Design the duct that leads outside air to an air-cooled engine in a closed hull.

- Coordinates in mm: x forward, y left, z up, from the ground amid the wheelbase.
- Inlet: a slotted screen in the right side. Its inner face passes through y = -630, z = 900 and leans inward by 16 degrees going up. The slots cover x = 782 to 1,078 and 197 mm along the slope. Its six rivet holes, 4.1 mm wide, lie in pairs at x = 805, 940 and 1,075, and 131, 124 and 118 mm up and down the slope from z = 900.
- Outlet: the engine blower's ring, 190 inside and 196 outside. Its axis lies along y at x = 1,060, z = 575, and it ends at y = -332. The engine shakes.
- In the way: a wheel well with its inner wall at y = -419 and its top at z = 672; the hull's lip, up to z = 742; the hood's underside, at z = 1,048 over x = 1,093 and higher aft; a frame rail up to z = 385.
- Rain and spray come in with the air. A bilge pump empties the hull.
- 40 a year.

The air must pass over the wheel well and then drop beside the engine. That makes a bent hollow box which no single core would leave, so I rotomould it shut in HDPE and rout the openings afterwards. The mould is cheap enough for 40 a year.

The wall is 4 mm and the edges have 8 mm radii, so that the powder flows into them. The upper part lies flat against the screen and is riveted there through six holes beside the mouth. Its sill, at z = 756, clears the hull's lip by 14 mm.

The lower leg fills the space between blower and wheel well, from y = -342 to -416. At the top of the blower's ring the duct is 385 by 104 mm inside, or 400 cm², more than the ring's own 283 cm². Its face stops 10 mm short of the ring, to keep clear of the shaking engine. A gap of 3 mm would be too little: rotomoulded HDPE holds about 1%, which is 3 mm over the 288 mm from screen to face, so the two might touch.

Left open, the 10 mm gap would let in hot air from the hull through 60 cm² round the ring. I therefore ask the engine's designer for a collar of soft EPDM foam on the ring, 195 mm inside, 5 mm thick and 30 mm long. It is slid back on the ring while the duct comes down with the hood, and then drawn out by hand through the hatch until it meets the face.

Water collects at the bottom, z = 462, and leaves through a 10 mm hole into the hull, for the bilge pump.

The model, in build123d:

```python
"""Air duct. The engine's blower draws outside air through it from the screen in the right side."""

import math
from build123d import *

RIGHT, LEFT = SIDES = (-1, 1)


def polar(radius, angle, centre=(0, 0)):
    return centre[0] + radius * math.cos(math.radians(angle)), centre[1] + radius * math.sin(math.radians(angle))


def heading(a, b):
    return math.degrees(math.atan2(b[1] - a[1], b[0] - a[0]))


def tan(angle):
    return math.tan(math.radians(angle))


def cos(angle):
    return math.cos(math.radians(angle))


def sin(angle):
    return math.sin(math.radians(angle))


SEAM_Z, HALF_WIDTH = 750, 680
NOSE_X = 1530
NOSE_R = 445
BODY_WALL = 5.5
BODY_LEAN = 16
VENT_X = 775
VENT_Z = 902
VENT_LENGTH = 450
VENT_HALF_REAR = 124
VENT_HALF_FRONT = 102
SCREEN_T = 1.5
SCREEN_LAP = 17
DUCT_WALL, DUCT_R, DUCT_Y, DUCT_LOW, DUCT_TOP, DUCT_SILL, DUCT_DRAIN_D = 4, 8, 342, 462, 1042, 756, 10  # the face stands 10 off the blower's ring, whose collar closes the gap
INNER_TOP = 405
ENGINE_X = 1060
ENGINE_PLATE_T = 10
CRANK_H = 135
CRANK_Z = INNER_TOP + ENGINE_PLATE_T + CRANK_H
BLOWER_Z = 25
BLOWER_D = 190


def bore_at(places, d, depth):
    """Holes down the z axis of each place."""
    with Locations(*places):
        Cylinder(d / 2, 2 * depth, mode=Mode.SUBTRACT)


def rounded(corners, radii):
    """A polygon, anticlockwise, with a radius at each corner (one for all, or a list; 0 leaves it sharp)."""
    face = Face(Wire.make_polygon(corners))
    for corner, radius in zip(corners, radii if isinstance(radii, (list, tuple)) else [radii] * len(corners)):
        if radius:
            face = face.fillet_2d(radius, [face.vertices().sort_by_distance(corner)[0]])
    return face if face.normal_at().Z > 0 else -face


def oblong(x0, x1, half, radius, far_half=None):
    far = far_half or half
    return rounded([(x0, -half), (x1, -far), (x1, far), (x0, half)], radius)


def shifted(points, by):
    """The polyline that runs the given distance to the left of this one."""
    ways = [heading(a, b) for a, b in zip(points, points[1:])]
    turns = [math.remainder(b - a, 360) for a, b in zip(ways[:1] + ways, ways + ways[-1:])]
    return [polar(by / cos(t / 2), way + t / 2 + 90, p) for p, way, t in zip(points, ways[:1] + ways, turns)], turns


def across(x, y, z, way, angle=0):
    """A place with its z axis along +y or -y, turned by an angle from +x toward +z."""
    return Plane((x, y, z), x_dir=(cos(angle), 0, sin(angle)), z_dir=(0, way, 0)).location


def on_wall(x, z, side, depth=0):
    """A place on the body's leaning side, with z outward."""
    y = HALF_WIDTH - (z - SEAM_Z) * tan(BODY_LEAN)
    return Plane((x, side * y, z), x_dir=(1, 0, 0), z_dir=(0, side * cos(BODY_LEAN), sin(BODY_LEAN))).offset(-depth).location


SCREEN_RIVETS = [(x, hand * (VENT_HALF_REAR + (VENT_HALF_FRONT - VENT_HALF_REAR) * x / VENT_LENGTH + SCREEN_LAP / 2)) for x in (30, 165, 300) for hand in (-1, 1)]
DUCT_MOUTH = on_wall(VENT_X, VENT_Z, RIGHT, BODY_WALL + SCREEN_T)
DUCT_SPOUT = across(ENGINE_X, -DUCT_Y, CRANK_Z + BLOWER_Z, 1)
DUCT_DRAIN = Pos(ENGINE_X, -DUCT_Y - 40, DUCT_LOW) * Rot(180, 0, 0)


def duct_form(depth):
    """From the right screen over the wheel well and down to the engine's blower, the given depth under its skin."""
    def inset(corners):
        return rounded(shifted([corners[-1], *corners, corners[0]], depth)[0][1:-1], 0)

    wall = lambda z: (DUCT_MOUTH.position.Y + (z - DUCT_MOUTH.position.Z) * tan(BODY_LEAN), z)
    rear, front, leg = VENT_X - SCREEN_LAP, NOSE_X - NOSE_R + DUCT_R, BLOWER_D / 2 + 20
    section = [wall(DUCT_SILL), (-475, 695), (-416, 620), (-416, DUCT_LOW - 20), (-DUCT_Y, DUCT_LOW - 20), (-DUCT_Y, 860), (-480, DUCT_TOP + 20), wall(DUCT_TOP + 20)]
    side = [(rear, 660), (ENGINE_X - leg, DUCT_LOW), (ENGINE_X + leg, DUCT_LOW), (ENGINE_X + leg, 650), (front, 725), (front, DUCT_TOP), (rear, DUCT_TOP)]
    with BuildPart() as duct:
        extrude(Plane.YZ * inset(section), NOSE_X, dir=(1, 0, 0))
        extrude(Plane.XZ * inset(side), HALF_WIDTH, dir=(0, -1, 0), mode=Mode.INTERSECT)
        fillet(duct.edges(), DUCT_R - depth)
    return duct.part


def duct_mouth():
    return oblong(3, SCREEN_RIVETS[-1][0], VENT_HALF_REAR - 12, 12, VENT_HALF_FRONT - 2)


def duct_holes():
    return [(DUCT_MOUTH * Pos(at), 4.1) for at in SCREEN_RIVETS] + [(DUCT_DRAIN, DUCT_DRAIN_D)]


with BuildPart() as duct:
    add(duct_form(0))
    add(duct_form(DUCT_WALL), mode=Mode.SUBTRACT)
    extrude(DUCT_MOUTH * duct_mouth(), DUCT_WALL + 1, both=True, mode=Mode.SUBTRACT)
    bore_at([DUCT_SPOUT], BLOWER_D, DUCT_WALL + 1)
    for place, d in duct_holes():
        bore_at([place], d, DUCT_WALL + 1)

result = duct.part
```
